Needed: the rear end piece of a spring-loaded drawbar in a 30,000 rpm milling spindle. It holds the disc springs, guides the bar, takes the release push and shows two sensors where the bar is. Distances run rearward from the shaft's end, with the bar at its rear stop.

- Shaft: 25.4 mm bore.
- Last disc spring: 25 mm across, at −20 mm, bearing on its outer edge with up to 2.43 kN.
- Drawbar: 12.15 mm, with a shoulder at 0 and M10 × 1 thread from 2 to 15.7 mm.
- The bar moves 2 mm forward with a tool clamped and 7 mm when released; stop it there against the shaft's end.
- Push rod: 16 mm face with a 3 mm air hole, at 18.7 mm; up to 5.0 kN. It must start 0.7 mm clear, and air must pass on into the bar.
- Sensors: M5, screwed in toward the axis, tips 17 mm from it, at 5 mm (released) and 11 mm (clamped); range 1.5 mm. They ride on the release cylinder, which moves 0.8 mm back before it pushes the bar.
- 600 a year.

Everything here has to run true with the shaft, so guide, pilot bore and thread are turned in one chucking from 42CrMo4.

- **Guide:** 25.37 mm in the 25.4 mm bore. Its front edge has no chamfer, because the last disc bears only on its outer rim.
- **Pilot:** a 12.2 mm bore, 20 mm deep, centres the nut on the bar before the M10 thread pulls it against the shoulder.
- **Forward stop:** the guide is 27 mm long, 20 mm of it inside the shaft. A 28 mm step then meets the shaft's end after 7 mm.
- **Target:** a 32 mm rim, 2 mm wide, runs 1 mm inside the sensors' tips. The 28 mm part beside it is 3 mm away, beyond their range. Without a tool the rim stands 2 mm further back, a full width off its clamped position. The sensor's 5 mm face still overlaps 1.5 mm of it there and could report a clamped tool, so each sensor is screwed out from that 1 mm until it switches on only within 0.8 mm of the rim's middle. On release the rim's middle comes to 6 mm and the sensor to 5.8 mm.
- **Anvil:** the rod meets a flat ring from 10 to about 15.4 mm, so 5,000 / 108 = 46 MPa. Two opposite flats on it take a spanner.

The model, in CadQuery:

```python
"""Drawbar nut. Spring seat, rear guide, forward stop and sensor target; threadlocked against the drawbar's shoulder.

z runs rearward from the nut's front face, which lies 20 ahead of the shaft's rear end with the bar at its rear stop.
Names in _AT are distances behind the shaft's front end, where the tool sits.
"""

import cadquery as cq

M10 = (10, 1)
EDGE = 0.3
FLOAT = 0.03
SHAFT_L = 404
STACK_BORE = 25.4
STROKE = 7
DISCS = 80
DISC_BORE = 12.2
DISC_PITCH = 1.8
STACK_AT = 240
DRAW_NUT_AT = STACK_AT + DISCS * DISC_PITCH
DRAW_NUT_L = 38
PILOT_L = 20
TARGET_D = 32
ANVIL_D = 20
TARGET_AT, TARGET_L = 417, 2  # its middle
DRAW_NUT_FLATS = (8.5, DRAW_NUT_L - 4, DRAW_NUT_L)  # reach, start, end

target = TARGET_AT - TARGET_L / 2 - DRAW_NUT_AT
guide_end = SHAFT_L + STROKE - DRAW_NUT_AT

part = (
    cq.Workplane("XZ")
    .polyline([
        (DISC_BORE / 2, 0),
        ((STACK_BORE - FLOAT) / 2, 0),
        ((STACK_BORE - FLOAT) / 2, guide_end),
        (28 / 2 - EDGE, guide_end),
        (28 / 2, guide_end + EDGE),
        (28 / 2, target),
        (TARGET_D / 2 - EDGE, target),
        (TARGET_D / 2, target + EDGE),
        (TARGET_D / 2, target + TARGET_L - EDGE),
        (TARGET_D / 2 - EDGE, target + TARGET_L),
        (ANVIL_D / 2, target + TARGET_L),
        (ANVIL_D / 2, DRAW_NUT_L - EDGE),
        (ANVIL_D / 2 - EDGE, DRAW_NUT_L),
        (M10[0] / 2, DRAW_NUT_L),
        (M10[0] / 2, PILOT_L),
        (DISC_BORE / 2, PILOT_L),
    ])
    .close()
    .revolve(360, (0, 0, 0), (0, 1, 0))
)

reach, start, end = DRAW_NUT_FLATS
flats = (
    cq.Workplane("XY", origin=(0, 0, start))
    .rarray(3 * reach, 1, 2, 1)
    .rect(reach, 3 * reach)
    .extrude(end - start)
)

result = part.cut(flats)
```
